Upper half of a drone's battery case. Measure from the joint with the lower half (z = 0), the middle (x = 0) and the rear end (y = 0).

The lower half is 58 mm wide and 134 mm long. Its tongues stand 0.8 mm up, at x ±27.8 to ±28.3, y 4 to 130. Four pouch cells, 416 g together, fill x ±27 and y 7 to 125, and reach z 13. They are glued to each other and to the lower half. Foam strips on them, squeezed to 2.8 mm, let them swell. Nose down, the cells lean forward with 4 N; in the shock test of UN 38.3, at 150 g, with 610 N.

A connector, 24 × 9 mm, is centred on the joint at the front and grips the wall between y 132.6 and 134. A cap closes the rear. The two halves and the cap are welded together by ultrasound.

The pack slides nose first into a tunnel with pads at x ±29.15 and a ceiling at z 17.6. The case must resist a cell fault and pass UN 38.3. 20,000 a year.

The cells fix the inside and the tunnel the outside, so little is left for the wall: 1.2 mm. Cells at 13 mm and foam of 2.8 mm put the inner face at 15.8 mm and the outside at 17, which leaves 0.6 mm to the ceiling. The material is flame-retardant PC-ABS, moulded, with sides drafted 0.6° from the joint upward.

The front edges carry 2 mm chamfers, so the pack finds the tunnel. The rear is open for the cap, and the mould's core draws out through the joint.

Two ribs, 0.9 mm thick at x ±20, run from the front wall to 0.4 mm short of the cells. They stop the cells before these reach the connector, and keep the space between for its leads. In the shock test it is the glue that must hold the cells, not these thin edges: 610 N on 54 × 118 mm is 0.1 MPa.

Half of the connector's opening is cut in the front wall, so its flanges trap it as the halves close. Rebates along the sides take the tongues with 0.1 mm play and keep the joint in line. A flat joint would give the ultrasound no ridge to melt, and the weld would be patchy. So the lid's edge carries a pointed ridge along both sides and round the front to the connector, 0.3 mm high and 0.35 mm wide; at the sides it stands on the 0.6 mm that the rebates leave. Until it melts, the lid rides 0.3 mm high, and the tongues still reach 0.5 mm into the rebates. The weld at the rear needs a ridge too, but across the lid's rear end it would catch in the mould. The cap's designer is asked for one of the same size, all round the rim that meets the two halves; without it that weld would be patchy. The cap is then welded last, pressed on from behind.

The model, in FreeCAD:

```python
"""Battery lid. z = 0 is the joint, but y = 0 lies 78 mm ahead of the rear end. PACK_Z counts from a level 6 mm above the joint."""

import math

import FreeCAD as App
import Part
from FreeCAD import Vector

PACK_X, PACK_Y, PACK_Z, PACK_WALL = 29, (-78, 56), (-23, 11), 1.2
PACK_MID, PACK_NOSE = sum(PACK_Z) / 2, 2  # the nose's chamfer
CELL = (54, 118, 7.2)
CELL_Y = -12
SOCKET = (24, 8, 9)
WELD_RIDGE = (0.35, 0.3, 0.04)  # width, height, width of its tip


def tan(degrees):
    return math.tan(math.radians(degrees))


def block(xs, ys, zs):
    (x0, x1), (y0, y1), (z0, z1) = sorted(xs), sorted(ys), sorted(zs)
    return Part.makeBox(x1 - x0, y1 - y0, z1 - z0, Vector(x0, y0, z0))


def outline(points, z):
    """A closed polygon through these (x, y) points at height z."""
    return Part.makePolygon([Vector(x, y, z) for x, y in points + points[:1]])


def fin(xs, ys, z0, z1, draft=0.5):
    """A rib, pad or slot with these sizes at z0, which narrows toward z1 by its draft."""
    (x0, x1), (y0, y1), lean = sorted(xs), sorted(ys), abs(z1 - z0) * tan(draft)

    def rim(z, k):
        return outline([(x0 + k, y0 + k), (x1 - k, y0 + k), (x1 - k, y1 - k), (x0 + k, y1 - k)], z)

    return Part.makeLoft([rim(z0, 0), rim(z1, lean)], True, True)


def half_space(point, normal):
    """A large block on the normal's side of the plane through the point."""
    place = App.Placement(point, App.Rotation(Vector(0, 0, 1), normal))
    return Part.makeBox(400, 400, 200, Vector(-200, -200, 0)).transformed(place.toMatrix())


PACK_RIB_X = PACK_X - PACK_WALL


def pack_mouth(sign):
    """What lies behind the drafted rear end of the tray (-1) or lid (1)."""
    return half_space(Vector(0, PACK_Y[0], 0), Vector(0, -1, sign * tan(0.6)))


def pack_half(sign, wall=0.0):
    """The outside of the tray (-1) or lid (1), from their seam; with wall, the room in it."""
    (y0, y1), high = PACK_Y, PACK_Z[1] - PACK_MID
    body = fin((wall - PACK_X, PACK_X - wall), (y0 - 5, y1 - wall), 0, sign * (high - wall), 0.6)
    nose = y1 - PACK_NOSE - wall * math.sqrt(2)
    for x, z in ((-PACK_X, 0), (PACK_X, 0), (0, sign * high)):
        body = body.cut(half_space(Vector(x, nose, z), Vector(x / PACK_X, 1, z / high + sign * 0.02)))
    return body if wall else body.cut(pack_mouth(sign))


def socket_notch(sign):
    w, _, h = SOCKET
    return fin((-w / 2 - 0.15, w / 2 + 0.15), (PACK_Y[1] - 3, PACK_Y[1] + 1), 0, sign * (h / 2 + 0.1), 0.6)


def pack_tongues(play=0.0):
    """The tray's tongues, which locate the lid; with play, its rebates."""
    return [
        block(
            (s * (PACK_RIB_X - play), s * (PACK_RIB_X + 0.5 + play)),
            (PACK_Y[0] + 4 - play, PACK_Y[1] - 4 + play),
            (0, 0.8 + play),
        )
        for s in (-1, 1)
    ]


def weld_ridges():
    """Ridges under the lid's edge, which the ultrasound melts: along each side and round the nose's chamfer to the connector."""
    (wide, high, tip), (y0, y1) = WELD_RIDGE, PACK_Y
    x, y = PACK_X - 0.3, y1 - PACK_WALL / 2  # the middle of what the rebates leave, and of the front wall
    bend = PACK_X + y1 - PACK_NOSE - PACK_WALL / math.sqrt(2)  # x + y along the middle of the chamfer's wall

    def edge(k):
        return [
            (x + k, y0 + 0.5),
            (x + k, bend - x + k * tan(22.5)),
            (bend - y + k * tan(22.5), y + k),
            (SOCKET[0] / 2 + 0.65, y + k),
        ]

    def rim(z, k):
        return outline(edge(k) + edge(-k)[::-1], z)

    ridge = Part.makeLoft([rim(0, wide / 2), rim(-high, tip / 2)], True, True)
    return [ridge, ridge.mirror(Vector(0, 0, 0), Vector(1, 0, 0))]


sign = 1

part = pack_half(sign)
part = part.cut(pack_half(sign, PACK_WALL)).cut(socket_notch(sign))
stop, deep = CELL_Y + CELL[1] / 2 + 0.4, sign * (PACK_Z[1] - PACK_MID - 0.5)
ribs = [
    fin((x - 0.45, x + 0.45), (stop, PACK_Y[1] - 0.7), sign * 0.5, deep, -0.5).common(pack_half(sign, PACK_WALL / 2))
    for x in (-20, 20)
]
part = part.multiFuse(ribs).removeSplitter()
for rebate in pack_tongues(0.1):
    part = part.cut(rebate)
part = part.multiFuse(weld_ridges()).removeSplitter()

result = part
Part.show(result)
```
